A vacuum gripper's chamber is larger than its air flow needs, and emptying it costs time at every pick. Fill the spare room, but keep the air moving.

Heights count from the chamber floor. The chamber is at least 107 mm wide up to 41.5, then 69 wide up to the roof at 55; its corners have 1.2 radii. Five ribs, 9 wide and 6 high, run along the floor 22 apart, with 2.5 mm air holes in their tops. The free length is 693, from the ejector's screw heads to the end cap. The cap has two 7 mm ports at height 45, at 12 and 26 from the middle on opposite sides, and they must stay open.

The part slides in from the end and carries no load. It sees up to 750 mbar of vacuum and some dust. The ejector draws 1,440 Nl/min free and 215 at 400 mbar. 200 a year.

Rigid closed-cell foam is light and holds no air that would have to be pumped out. It is routed from a block, so no mould is needed.

The section follows the chamber: 105 wide up to 41, then 67 wide up to 54.5. The 1 mm of play at each side keeps the square edges out of the corner radii. It stands on the floor between the ribs.

Over each rib runs a stepped groove, 11 wide and 12.5 deep, then 6 wide to 18.5. Above the rib that leaves 11 x 6.5 + 6 x 6 = 107.5 mm² for air. A notch 60 wide and 16 long in each end joins the three middle grooves and clears both ports, whose edges reach 29.5 from the middle.

The insert takes up about 2.9 l. Down to 400 mbar that saves 2.9 x 0.4 = 1.2 Nl, roughly 0.1 s at the mean suction.

The model, in CadQuery:

```python
"""Filler insert. Stands on the chamber's floor between the ribs; its grooves lead the air from the holes in the ribs to the ejector."""

import cadquery as cq

WIDTH = 130
HEIGHT = 60
WALL = 2.5
SLOT_X = 45
SLOT_W = 16
SLOT_DEEP = 13.5
BOSS_W = 11.5
ROWS, ROW_PITCH = 5, 22
ROW_X = [(row - ROWS // 2) * ROW_PITCH for row in range(ROWS)]
FILLER_L, FILLER_PLAY = 692, 0.5
FILLER_SIDE_PLAY = 1  # keeps its square edges out of the chamber's corner radii
FILLER_W = WIDTH - 2 * (BOSS_W + FILLER_SIDE_PLAY)
FILLER_TOP_W = 2 * (SLOT_X - SLOT_W / 2 - WALL - FILLER_SIDE_PLAY)
FILLER_H = HEIGHT - 2 * WALL - FILLER_PLAY
FILLER_SIDE_H = FILLER_H - SLOT_DEEP
FILLER_GROOVES = [(11, 12.5), (6, 18.5)]  # width and depth of the stepped groove over each rib
HEADER_W, HEADER_L, HEADER_R = 60, 16, 9  # notch in each end that links the grooves


def headers():
    return (
        cq.Workplane("XY")
        .pushPoints([(0, -FILLER_L / 2), (0, FILLER_L / 2)])
        .rect(HEADER_W, 2 * HEADER_L)
        .extrude(FILLER_H)
        .edges("|Z")
        .fillet(HEADER_R)
    )


filler = (
    cq.Workplane("XY")
    .box(FILLER_W, FILLER_L, FILLER_SIDE_H, centered=(True, True, False))
    .union(cq.Workplane("XY").box(FILLER_TOP_W, FILLER_L, FILLER_H, centered=(True, True, False)))
)
for width, deep in FILLER_GROOVES:
    grooves = cq.Workplane("XY").pushPoints([(x, 0) for x in ROW_X]).rect(width, FILLER_L).extrude(deep)
    filler = filler.cut(grooves)
filler = filler.cut(headers())

result = filler
```
